Behind the moving table of a grinding machine's cross slide, the ways lie open to dripping coolant and grit, and a cover is wanted that rides with the table and roofs them over its whole travel of 25 mm each way. Take the table's rear face and the flat ways as datum: at mid-travel the ways end 50 mm behind the face, they are 228 mm wide over all, and the dovetail between them is 25 mm high; the face has M5 threads 43 mm up, 32 and 96 mm to each side of the middle, and its top edge is at 53 mm. Wipers and their screws stand 8 mm out from the face, up to 24 mm high, and a drive link passes overhead from 60 mm up; yearly need: 20.

Nothing loads this cover, so 1.5 mm S235 will do, laser-cut, bent and painted against the wet.

It reaches 75 mm behind the table: 50 mm of open way plus 25 mm of travel. With the table fully forward its end is just level with the end of the ways; a shorter cover would bare them.

The roof's underside is 29 mm above the flat ways, which clears the dovetail by 4 mm. Skirts on both sides come down to 1 mm above the ways and keep out spray from the side. They stand 224 mm apart outside, 2 mm in from each edge of the ways.

Roof and skirts begin in full 9 mm behind the table, so the skirts miss the wipers and their screws. A narrower neck, 214 mm wide, bridges that gap and turns up into a 24 mm flange with four 5.5 mm holes. The flange ends level with the table's top, 7 mm under the link.

The part in CadQuery (millimetres):

```python
"""Rear way cover. Roofs the rear ways over the whole stroke.

The table's rear face lies at y = 230, the flat ways at z = -102 and the middle of the ways at x = 0; y runs rearward and z up.
"""

import cadquery as cq

CLEAR = {3: 3.4, 4: 4.5, 5: 5.5, 6: 6.6, 8: 9, 10: 11, 12: 13.5}  # clearance holes
GUARD_T = 1.5
GUARD_BEND = 2 * GUARD_T
SLIDE_HALF, BASE_Y, TABLE_Y, CROSS_TRAVEL = 114, (-210, 280), (-181, 230), 25
CROSS_WAY_Z = -102
CROSS_TOP_Z = -77
TABLE_Z = -49
REAR_COVER_END = BASE_Y[1] + CROSS_TRAVEL
WAY_COVER_SCREWS, WAY_COVER_Z = [(x, -59) for x in (-96, -32, 32, 96)], CROSS_TOP_Z + 4

rear, half, top, r = TABLE_Y[1], SLIDE_HALF - 2, WAY_COVER_Z + GUARD_T, GUARD_BEND
bottom = CROSS_WAY_Z + 1
length = REAR_COVER_END - (rear + 9)
flange_width = 2 * (half - r - 2)
centered = (True, False, False)

# roof with its two side skirts
roof = (
    cq.Workplane("XY", origin=(0, rear + 9, bottom))
    .box(2 * half, length, top - bottom, centered=centered)
    .edges("|Y and >Z")
    .fillet(r)
)
roof_inside = (
    cq.Workplane("XY", origin=(0, rear + 9, bottom))
    .box(2 * (half - GUARD_T), length, WAY_COVER_Z - bottom, centered=centered)
    .edges("|Y and >Z")
    .fillet(r - GUARD_T)
)
roof = roof.cut(roof_inside)

# upright flange against the table
flange = (
    cq.Workplane("XY", origin=(0, rear, WAY_COVER_Z))
    .box(flange_width, 9, TABLE_Z - WAY_COVER_Z, centered=centered)
    .edges("|X and <Y and <Z")
    .fillet(r)
)
flange_inside = (
    cq.Workplane("XY", origin=(0, rear + GUARD_T, top))
    .box(flange_width, 9 - GUARD_T, TABLE_Z - top, centered=centered)
    .edges("|X and <Y and <Z")
    .fillet(r - GUARD_T)
)
flange = flange.cut(flange_inside)

screw_holes = (
    cq.Workplane("XZ", origin=(0, rear, 0))
    .pushPoints(WAY_COVER_SCREWS)
    .circle(CLEAR[5] / 2)
    .extrude(-GUARD_T)
)

result = roof.union(flange).cut(screw_holes)
```
